A drone's camera head tilts between a motor on one side and a plain pivot on the other. This is the pivot's shaft.

- It turns in one ball bearing, 4 x 7 x 2.5 mm, whose inner ring is 5.2 mm across outside. The ring is to be clamped between the shaft and the head.
- The head has a bore of 3.97 mm, which goes through a wall just under 5 mm thick into the hollow inside. Its face touches the inner ring.
- Two 1 mm camera leads and a 0.75 mm sensor lead pass along the axis. Their plugs, 2.3 mm wide, are threaded through first. The leads twist through 205° and must not chafe.
- Side load in flight is under 1 N.
- Dry outdoor use. 300,000 a year.

The leads, not the load, set the size. The bearing allows 4 mm outside, and I bore the shaft to 3.2 mm. That passes the plugs and leaves room for a thin insulating sleeve. The wall is then 0.4 mm, ample for 1 N, but too thin for a soft metal in a press fit.

So I turn it from 420 stainless steel, then harden and grind it. Grinding holds the 4 mm diameter that both bearing and head depend on.

The shaft runs through the 2.5 mm ring and 4 mm into the head, with 0.03 mm of interference. A tapered end starts it in the bore. At the other end a head 0.4 mm thick and 5.2 mm across matches the inner ring, so it clamps that ring and touches nothing that stands still. Overall length is 6.9 mm.

The part in CadQuery (millimetres):

```python
"""Idler shaft."""

import cadquery as cq

GIMBAL_BEARING = (4, 7, 2.5)
AXLE_D = 4
GIMBAL_SHAFT = (-4, 7)
SHAFT_BORE = 3.2
SHAFT_HEAD = 0.4
RACE_R = 2.6
head = GIMBAL_BEARING[2]

low, r, bore = GIMBAL_SHAFT[0], AXLE_D / 2, SHAFT_BORE / 2
result = (
    cq.Workplane("XZ")
    .polyline([
        (bore, low),
        (r - 0.15, low),
        (r, low + 0.3),
        (r, head),
        (RACE_R, head),
        (RACE_R, head + SHAFT_HEAD),
        (bore, head + SHAFT_HEAD),
    ])
    .close()
    .revolve(360, (0, 0, 0), (0, 1, 0))
)
```
